A lift chain pulls on an M24 rod that hangs through a carriage beam, a steel tube 60 mm wide with 5 mm walls. Under the beam, the rod carries a spring, 50 mm outside and 38 mm inside, around a stop sleeve of 33 x 25 mm. Both are 70 mm long when fitted, and both need a seat at each end: one against the beam, one on the rod's nut, 36 mm across flats. Make one part that does for both places.

Normally the rod pulls with 7.7 kN, or twice that if the other chain fails; the spring takes 0.9 kN of it and the sleeve the rest. When the chain goes slack the lower seat drops by 20 mm. An 18 mm inductive sensor, range 8 mm, must notice this from the side. Its tip is 39 mm from the rod's axis. Quantity: 80 a year.

This is a flat ring, so it is laser cut from 8 mm S235 with no further machining. The bore is 25 mm, free on the M24 rod.

The outside diameter comes from the sensor. At 70 mm the edge stands 35 mm from the axis, 4 mm from the sensor's tip and half its range. The 8 mm edge is the target, and a drop of 20 mm takes it right out of view. The range is rated on a steel plate 24 mm square, and so low an edge is seen from less far: the sensor is to be tried with the chain taut, and screwed nearer if it misses the seat. The spring needs only 50 mm, so it has 10 mm to spare all round.

The sleeve presses on 364 mm². With one chain carrying everything, its 14.5 kN gives 40 MPa. The lower seat is squeezed between sleeve and nut. The upper one bridges the tube's underside: on each side the sleeve's 3.4 kN x 18 mm and the spring's 0.45 kN x 13.5 mm, on 45 x 8 mm, give 140 MPa. On one chain it would pass the yield point at its surface if the tube's wall gave no help, so that case is to be tested.

The part in FreeCAD (millimetres):

```python
"""Spring seat."""

import FreeCAD as App
import Part
from FreeCAD import Vector

CLEAR = {6: 6.6, 8: 9, 10: 11, 12: 13.5, 16: 17.5, 18: 18.5, 20: 22, 24: 25}
SEAT_D = 70
SEAT_T = 8


def barrel(d, z0, z1, at=(0, 0)):
    """A cylinder along z."""
    return Part.makeCylinder(d / 2, abs(z1 - z0), Vector(*at, min(z0, z1)))


outside = SEAT_D
bore = CLEAR[24]
length = SEAT_T

piece = barrel(outside, 0, length).cut(barrel(bore, 0, length))

result = piece
Part.show(result)
```
